This ring holds a sight glass in the side of an outdoor oil relay, and at four windows each we need 8,000 a year from open-and-shut tools without slides. It lands on a flat round boss 71 mm across, with three M3 threads 8.5 mm deep, equally spaced on a 62 mm circle, and must press a rubber gasket of 45 mm bore and 55 mm outside down level with the boss's face. The next window's ring begins 36.5 mm from the centre, the relay is laid down on flange rims 9 mm above the boss, people read the glass from an angle, and a 2.5 bar test pushes the 53 mm glass outward with 0.25 × π × 26.5² = 550 N.

At 8,000 a year a pressure die pays, so the ring is cast in A380 aluminium, tumbled and painted. It is 71 mm across, like its boss, and 8 mm thick, which keeps it 1 mm below the flange rims when the relay is laid down.

Three M3 socket screws carry 550 / 3 = 183 N each from the glass. Their heads sit in sinks 5 mm deep, leaving 3 mm of metal underneath. A 3 mm head on a 1 mm spring washer stays 1 mm below the front.

The bore widens from 46 mm at the gasket to 52 mm in front, which opens the view from the side and frees the die.

A solid section would be 12.5 × 8 mm and would cool slowly, with a risk of pores. Three curved pockets, 4 mm wide and 5 mm deep, thin it from behind, between the screws. They start at 57 mm diameter, so the 55 mm gasket still bears on flat metal.

The model, in CadQuery:

```python
"""Window ring."""

from math import cos, radians, sin, tan
import cadquery as cq

DRAFT = 1.5
DIE_DRAFT = 3
SLOPE = tan(radians(DRAFT))
EDGE = 1.5
RING_D, RING_T, RING_MOUTH, RING_BORE, RING_CIRCLE = 71, 8, 50, 46, 62
RING_HOLE = 3.4
RING_SINK_D = 6.9
RING_SINK = 5
RING_POCKET_W, RING_POCKET = 4, 5


def polar(r, angle, centre=(0, 0)):
    return centre[0] + r * cos(radians(angle)), centre[1] + r * sin(radians(angle))


RING_SCREWS = [polar(RING_CIRCLE / 2, a) for a in (30, 150, 270)]


def turned(*points):
    """An outline of (radius, height) revolved about Z."""
    return cq.Workplane("XZ").polyline(points).close().revolve(360, (0, 0, 0), (0, 1, 0))


def arc_slot(r, start, end, width):
    """A round-ended slot along an arc about the origin."""
    inner, outer, middle = r - width / 2, r + width / 2, (start + end) / 2
    return (
        cq.Workplane("XY")
        .moveTo(*polar(outer, start))
        .threePointArc(polar(outer, middle), polar(outer, end))
        .threePointArc(polar(width / 2, end + 90, polar(r, end)), polar(inner, end))
        .threePointArc(polar(inner, middle), polar(inner, start))
        .threePointArc(polar(width / 2, start - 90, polar(r, start)), polar(outer, start))
        .close()
    )


ring = turned((RING_BORE / 2, 0), (RING_D / 2, 0), (RING_D / 2 - RING_T * SLOPE, RING_T), (RING_MOUTH / 2, RING_T))
ring = ring.faces(">Z").edges(cq.selectors.RadiusNthSelector(-1)).fillet(0.8)
ring = ring.faces(">Z").edges(cq.selectors.RadiusNthSelector(0)).fillet(EDGE)

screw = turned(
    (0, 0),
    (RING_HOLE / 2, 0),
    (RING_HOLE / 2 + 0.15, RING_T - RING_SINK),
    (RING_SINK_D / 2 - RING_SINK * tan(radians(DIE_DRAFT)), RING_T - RING_SINK),
    (RING_SINK_D / 2, RING_T),
    (0, RING_T),
)
for x, y in RING_SCREWS:
    ring = ring.cut(screw.translate((x, y, 0)))

# pockets underneath keep the wall even
for start in (45, 165, 285):
    pocket = (
        arc_slot(RING_CIRCLE / 2 - 0.5, start, start + 90, RING_POCKET_W)
        .extrude(RING_POCKET, taper=2 * DIE_DRAFT)
        .faces(">Z")
        .edges()
        .fillet(1)
    )
    ring = ring.cut(pocket)

result = ring
```
